Inside a robot arm a roll drive has to be held on the end of a link that reaches only one side of its axis.

Datum: drive axis, z = 0 on the link's end face. The link offers M6 threads at (22.5, 0), (22.5, ±22) and (33, ±10), and 4 mm dowels at (22.5, ±11). The drive's flange rests at z 48: 100 mm across, with six M4 screws on a 92 mm circle, the first 30° from x, and an 84 mm spigot 4 mm long. Behind the flange hangs an 80 mm round circuit board; its wiring reaches down to z 12. Cables pass at the centre and at (0, ±29), where 19 mm must stay open for their bends. The arm's padding slopes past the foot: it stands at z 0 where y is ±38, and at z 3.4 where y is ±45.

Loads: 40 N m bending about x, and 70 N m peak torque about the axis. Stay within 118 mm diameter. Two per robot, 100 a year.

A round drive on a one-sided seat asks for a pot: a stiff floor on the link and a full ring under the flange. I turn it from 6061 round bar, then drill from both ends.

The bore is 84 mm, which centres the spigot and clears the board by 2 mm. The wall is 3 mm. The rim grows to 100 mm over its top 14 mm to hold M4 threads 9.5 mm deep.

The floor is 8 mm thick. Counterbores leave 5 mm under the M6 heads, whose tops stay below z 12. In bending an outer screw sees about 750 N. The 70 N m peak puts about 1.2 kN of shear on an outer screw, close to what friction holds, so two reamed holes take the dowels. Holes of 26 mm in the middle and 19 mm at (0, ±29) pass the cables. A 7 mm bevel round the foot clears the padding, but leaves the end face a radius of 38 mm, and the 19 mm holes reach 38.5 mm. A smaller bevel would meet the padding, so they break out of that edge by 0.5 mm, which alone would leave a 45° edge beside a cable. I chamfer their lower edges by 1 mm, as on the middle hole, and no corner there is sharper than 90°.

The part in CadQuery (millimetres):

```python
"""Cup. The link's end face, z = 0 in the brief, lies at z = 96 here."""

import cadquery as cq

PITCH = {3: 0.5, 4: 0.7, 5: 0.8, 6: 1, 8: 1.25}
CLEAR = {3: 3.4, 4: 4.5, 5: 5.5, 6: 6.6, 8: 9}
COUNTERBORE = {3: 6, 4: 8, 5: 10, 6: 11}
LEAD_IN = 0.5
FRAME_100 = dict(flange=100, pcd=92, n=6, screw=4, spigot=84)
TAIL_R = 29
TAIL_HOLE = 19
TAIL_EDGE = 1  # chamfer of its lower edge
CUP_Z, CUP_FLOOR, CUP_WALL, CUP_TOP, CUP_RIM, CUP_BEVEL, CUP_HOLE = 96, 8, 3, 144, 14, 7, 26
CUP_SCREWS = [(22.5, 0), (22.5, 22), (22.5, -22), (33, 10), (33, -10)]  # two rows of M6
CUP_DOWELS = [(22.5, 11), (22.5, -11)]
CUP_GRIP = 5

bore, rim = FRAME_100["spigot"] / 2, FRAME_100["flange"] / 2
wall, hole = bore + CUP_WALL, CUP_HOLE / 2
floor = CUP_Z + CUP_FLOOR

cup = (
    cq.Workplane("XZ")
    .polyline([
        (rim - LEAD_IN, CUP_TOP),
        (rim, CUP_TOP - LEAD_IN),
        (rim, CUP_TOP - CUP_RIM),
        (wall, CUP_TOP - CUP_RIM),
        (wall, CUP_Z + CUP_BEVEL),
        (wall - CUP_BEVEL, CUP_Z),
        (hole + 1, CUP_Z),
        (hole, CUP_Z + 1),
        (hole, floor - 1),
        (hole + 1, floor),
        (bore, floor),
        (bore, CUP_TOP - LEAD_IN),
        (bore + LEAD_IN, CUP_TOP),
    ])
    .close()
    .revolve(360, (0, 0), (0, 1))
)

# Under a blind thread the core hole goes two pitches deeper.
screw, deep = FRAME_100["screw"], 9.5
pitch = PITCH[screw]
cup = (
    cup.copyWorkplane(cq.Workplane("XY", origin=(0, 0, CUP_TOP)))
    .polarArray(FRAME_100["pcd"] / 2, 30, 360, FRAME_100["n"])
    .cboreHole(round(screw - pitch, 1), screw, deep, deep + 2 * pitch)
)

floor_plane = cq.Workplane("XY", origin=(0, 0, floor))
cup = (
    cup.copyWorkplane(floor_plane)
    .pushPoints(CUP_SCREWS)
    .cboreHole(CLEAR[6], COUNTERBORE[6], CUP_FLOOR - CUP_GRIP)
    .copyWorkplane(floor_plane)
    .pushPoints(CUP_DOWELS)
    .hole(4.03)
    .copyWorkplane(floor_plane)
    .pushPoints([(0, TAIL_R), (0, -TAIL_R)])
    .hole(TAIL_HOLE)
)

# Under the cables' outer holes, which break out into the bevel.
for side in (1, -1):
    cup = cup.cut(
        cq.Workplane(
            obj=cq.Solid.makeCone(
                TAIL_HOLE / 2 + TAIL_EDGE + 0.5,
                TAIL_HOLE / 2 - 0.5,
                TAIL_EDGE + 1,
                cq.Vector(0, side * TAIL_R, CUP_Z - 0.5),
                cq.Vector(0, 0, 1),
            )
        )
    )

result = cup
```
